This shaft carries a belt pulley's torque into the reducer of a robot's wrist: 1.5 N m at peak, 200 N of belt pull, up to 1875 rpm, in grease.

Positions along the axis, from the small bearing's inner end:

- 0 to 5 mm: ball bearing 8 × 16 × 5
- 5 to 6.5: a loose spacer ring
- 6.5 to 18.5: the reducer's hub, bore 10, with a keyway for a 3 × 3 × 10 key centred at 12.5
- 19.5 to 24.5: ball bearing 15 × 24 × 5, inner ring 17.9 across
- 26 to 31: the pulley's web, with a 10 mm D bore whose flat is 4 mm from the axis; the belt's middle is at 30.3

Both bearings are pressed on by their inner rings; their outer rings slide. The hub must be held both ways along the axis. The pulley has to come off from outside with one M4 screw and a washer. We make 200 a year.

Everything is threaded on from two ends, so the shaft is thickest between hub and large bearing and steps down both ways. It is turned from C45, with keyway and flat milled, and blackened.

- **Collar:** 17 mm across and 1 long. The hub bears on one side, the large bearing on the other, and it stays within that bearing's 17.9 mm inner ring.
- **Journals:** 8.005 and 15.005 mm, a light press. The 8 mm part runs 0.2 mm into the hub, so the spacer pushes the hub against the collar and not against the step.
- **Pulley end:** 9.99 mm with a flat at 4, against the shoulder of the 15 mm part. The shaft ends 0.2 mm inside the web, so the washer clamps the pulley. The M4 thread is 8 deep.
- **Strength:** the keyway leaves a round core of 8.2 mm. Torsion there is 16 × 1500 / (π × 8.2³) = 14 MPa. The belt pulls 8.3 mm outside the large bearing's middle, which leaves 200 × 8.3 × 15 / 19.5 = 1280 N mm at the keyway's end, or 24 MPa in bending.

The whole shaft is 30.8 mm long.

The part in FreeCAD (millimetres):

```python
"""Input shaft, along z. Its small end, from which the brief counts, lies at z = 35.5."""

import FreeCAD as App
import Part
from FreeCAD import Vector

JOURNAL_PRESS = 0.01
LEAD_IN = 0.5
PITCH = {3: 0.5, 4: 0.7, 5: 0.8, 6: 1, 8: 1.25, 10: 1.5, 12: 1}  # the last is a fine thread
BARREL_WALL = (21, 27.5)
CAP_BEARING = (15, 24, 5)
CLAMP_BEARING = (8, 16, 5)
SPLINE_Z = (48.5, 55)
BOSS_T = 3
CLAMP_T = 10
INPUT_D, INPUT_FLAT, INPUT_KEY_Z = 10, 4, 48
PULLEY_Z = 61.5
PULLEY_WEB = 5
KEY = (3, 10)  # square and length
RUN_OUT = 3  # pitches of core hole under a blind thread


def profile(*corners):
    """The half section of a round piece, from corners (diameter, z). A third number chamfers a corner."""
    points, out = [Vector(corner[0] / 2, 0, corner[1]) for corner in corners], []
    for k, corner in enumerate(corners):
        if len(corner) == 3:
            for other in (points[k - 1], points[(k + 1) % len(points)]):
                out.append(points[k] + (other - points[k]).normalize() * corner[2])
        else:
            out.append(points[k])
    return out


def turn(points):
    """Revolves a half section about z."""
    face = Part.Face(Part.makePolygon(points + points[:1]))
    return face.revolve(Vector(0, 0, 0), Vector(0, 0, 1), 360)


def drill(d, depth, z):
    """A hole on the axis, down from z."""
    return Part.makeCylinder(d / 2, depth, Vector(0, 0, z - depth))


CLAMP_Z = BARREL_WALL[1] + BOSS_T
CLAMP_TOP = CLAMP_Z + CLAMP_T
CLAMP_RACE = CLAMP_TOP - CLAMP_BEARING[2]
CLAMP_JOURNAL = CLAMP_BEARING[0] + JOURNAL_PRESS / 2
CAP_JOURNAL = CAP_BEARING[0] + JOURNAL_PRESS / 2
CAM_Z = (CLAMP_TOP + 1.5, SPLINE_Z[1] - 1)  # the wave generator's hub
INPUT_END = PULLEY_Z + PULLEY_WEB - 0.2
INPUT_PROFILE = profile((0, CLAMP_RACE), (CLAMP_JOURNAL, CLAMP_RACE, LEAD_IN), (CLAMP_JOURNAL, CAM_Z[0] + 0.2), (INPUT_D - 0.01, CAM_Z[0] + 0.2, 0.3),
                        (INPUT_D - 0.01, CAM_Z[1]), (17, CAM_Z[1]), (17, SPLINE_Z[1]),
                        (CAP_JOURNAL, SPLINE_Z[1]), (CAP_JOURNAL, PULLEY_Z, 0.3), (INPUT_D - 0.01, PULLEY_Z),
                        (INPUT_D - 0.01, INPUT_END, 0.3), (0, INPUT_END))
INPUT_TAP = (4, 8)  # diameter, depth


def keyway(shaft_d, key, z):
    """A DIN 6885 keyway on a shaft's +x side."""
    x = shaft_d / 2 - 0.6 * key[0]
    r = key[0] / 2
    low, high = z - key[1] / 2, z + key[1] / 2
    a, b = Vector(x, -r, low + r), Vector(x, r, low + r)
    c, d = Vector(x, r, high - r), Vector(x, -r, high - r)
    wire = Part.Wire([
        Part.Arc(a, Vector(x, 0, low), b).toShape(),
        Part.LineSegment(b, c).toShape(),
        Part.Arc(c, Vector(x, 0, high), d).toShape(),
        Part.LineSegment(d, a).toShape(),
    ])
    return Part.Face(wire).extrude(Vector(5, 0, 0))


shaft = turn(INPUT_PROFILE)
shaft = shaft.cut(keyway(INPUT_D, KEY, INPUT_KEY_Z))
# flat for the pulley
shaft = shaft.cut(Part.makeBox(INPUT_D - INPUT_FLAT, 2 * INPUT_D, INPUT_D, Vector(INPUT_FLAT, -INPUT_D, PULLEY_Z)))
shaft = shaft.removeSplitter()

tap_d, tap_depth = INPUT_TAP
shaft = shaft.cut(drill(tap_d, tap_depth, INPUT_END))
shaft = shaft.cut(drill(round(tap_d - PITCH[tap_d] + 0.01, 1), tap_depth + RUN_OUT * PITCH[tap_d], INPUT_END))

result = shaft
Part.show(result)
```
